This piece joins a prosthetic leg's knee to the wearer's socket, whose receiver has four M8 set screws and needs a male pyramid 16 mm across its top, with flanks at 8 degrees, standing 10 mm above the flat of an aluminium knee plate. The plate is 13.9 mm thick there, and nothing may stand out below it, because a damper and its stop pad lie right underneath. In rain and sweat it must carry 1,230 N with 130 N m of bending, plus the pull of the screws and the twist of the socket, on 400 legs a year.

Bending and sweat settle the material. A root radius of 2.5 mm on each flank leaves the neck 14 mm square at its narrowest, so 130 N m gives about 130,000 / 457 = 285 MPa before any notch effect. Tempered 420 stainless carries that, but the salt in sweat pits it, and pits start cracks in a neck that is bent at every step. The piece must therefore be made of 17-4PH stainless, aged to H1025, which yields at about 1,000 MPa and resists sweat far better.

The set screws pull upward, so the piece goes in from below. A 21 mm square flange, 3 mm thick, bears inside the plate, flush with its underside, and its flats also take the twist. The shank is ground to 19.04 mm for a press fit in a 19 mm bore.

Everything above the flange must pass through that bore. The head is therefore turned to 18.9 mm, which rounds the pyramid's corners and leaves its four flats for the screws. It is turned from bar, then the flange is squared and the flanks are milled from the side, each with its root radius.

The model, in build123d:

```python
"""Pyramid. Pressed in from below: its square flange takes the set screws' pull and the twist of the socket. z = 0 is the plate's flat; the flanks end 0.3 mm above it."""

import math
from build123d import *

SIDES = (-1, 1)
X, Y, Z = Vector(1, 0, 0), Vector(0, 1, 0), Vector(0, 0, 1)
EDGE = 0.4  # lead-in chamfer of seats and shaft ends
PRESS = 0.02
PYRAMID_TOP = 48.5
PYRAMID_W = 16
PYRAMID_SLOPE = 8
PYRAMID_ROOT_R = 2.5
PYRAMID_D, FLANGE_W, FLANGE_T, FLANGE_R = 19, 21, 3, 4.9
DOME_FLAT = 38.5
CEILING = 24.6


def belt(circles):
    """The face inside a belt laid anticlockwise round circles (x, y, r); r < 0 is a hollow corner, 0 a sharp one."""
    spans, circles = [], [a for a, b in zip(circles, circles[1:] + circles[:1]) if math.dist(a, b) > 1e-6]
    for (ax, ay, ar), (bx, by, br) in zip(circles, circles[1:] + circles[:1]):
        turn = math.atan2(by - ay, bx - ax) - math.acos(max(-1, min(1, (ar - br) / math.hypot(bx - ax, by - ay))))
        out = Vector(math.cos(turn), math.sin(turn))
        spans.append((Vector(ax, ay) + out * ar, Vector(bx, by) + out * br, Vector(-out.Y, out.X)))
    edges = []
    for (start, end, way), (following, _, _) in zip(spans, spans[1:] + spans[:1]):
        if (end - start).length > 1e-5:
            edges.append(Edge.make_line(start, end))
        if (following - end).length > 1e-5:
            edges.append(Edge.make_tangent_arc(end, way, following))
    return Face(Wire(edges))


def outline(corners):
    """The face inside corners (x, y) or (x, y, radius)."""
    if sum(a[0] * b[1] - b[0] * a[1] for a, b in zip(corners, corners[1:] + corners[:1])) < 0:
        corners = corners[::-1]
    circles = []
    for before, here, after in zip(corners[-1:] + corners[:-1], corners, corners[1:] + corners[:1]):
        corner, r = Vector(*here[:2]), here[2] if len(here) > 2 else 0
        a, b = (Vector(*before[:2]) - corner).normalized(), (Vector(*after[:2]) - corner).normalized()
        centre = corner + (a + b) * (r / abs(a.cross(b).Z)) if r else corner
        circles.append((centre.X, centre.Y, math.copysign(r, b.cross(a).Z)))
    return belt(circles)


def across(face, y0, y1, mode=Mode.ADD):
    """Extrudes a side outline from y0 to y1."""
    extrude(Plane.XZ.offset(-y0) * face, y1 - y0, dir=Y, mode=mode)


def upright(face, z0, z1, mode=Mode.ADD):
    """Extrudes a plan outline from z0 to z1."""
    extrude(Plane.XY.offset(z0) * face, z1 - z0, dir=Z, mode=mode)


def lengthwise(face, x0, x1, mode=Mode.ADD):
    """Extrudes a front outline (y, z) from x0 to x1."""
    extrude(Plane.YZ.offset(x0) * face, x1 - x0, dir=X, mode=mode)


def turned(profile, mode=Mode.ADD, at=Location()):
    """Revolves a half section of (diameter, z) corners about z."""
    revolve(at * Plane.XZ.location * outline([(d / 2, *rest) for d, *rest in profile]), Axis.Z.located(at), mode=mode)


def disc(d, x=0, y=0):
    return Face(Wire.make_circle(d / 2, Plane((x, y, 0))))


def box(x0, x1, y0, y1, r=0):
    return outline([(x0, y0, r), (x1, y0, r), (x1, y1, r), (x0, y1, r)])


PYRAMID_HEAD, PYRAMID_SHANK, PYRAMID_FIT, PYRAMID_FOOT = PYRAMID_TOP - DOME_FLAT, DOME_FLAT - CEILING, PYRAMID_D + 2 * PRESS, 0.3
PYRAMID = [(0, -PYRAMID_SHANK), (FLANGE_W + 5, -PYRAMID_SHANK), (FLANGE_W + 5, FLANGE_T - PYRAMID_SHANK), (PYRAMID_FIT, FLANGE_T - PYRAMID_SHANK),
           (PYRAMID_FIT, -0.5), (PYRAMID_D - 0.1, 0), (PYRAMID_D - 0.1, PYRAMID_HEAD - EDGE), (PYRAMID_D - 0.9, PYRAMID_HEAD), (0, PYRAMID_HEAD)]


def flange_outline(play=0.0):
    half = FLANGE_W / 2 + play
    return box(-half, half, -half, half, FLANGE_R)


with BuildPart() as part:
    turned(PYRAMID)
    upright(disc(2 * FLANGE_W) - flange_outline(), -PYRAMID_SHANK, FLANGE_T - PYRAMID_SHANK, Mode.SUBTRACT)
    neck = PYRAMID_W / 2 - (PYRAMID_HEAD - PYRAMID_FOOT) * math.tan(math.radians(PYRAMID_SLOPE))
    for side in SIDES:
        flank = outline([(side * PYRAMID_W / 2, PYRAMID_HEAD), (side * neck, PYRAMID_FOOT, PYRAMID_ROOT_R),
                         (side * PYRAMID_D, PYRAMID_FOOT), (side * PYRAMID_D, PYRAMID_HEAD)])
        across(flank, -PYRAMID_D, PYRAMID_D, Mode.SUBTRACT)
        lengthwise(flank, -PYRAMID_D, PYRAMID_D, Mode.SUBTRACT)

result = part.part
```
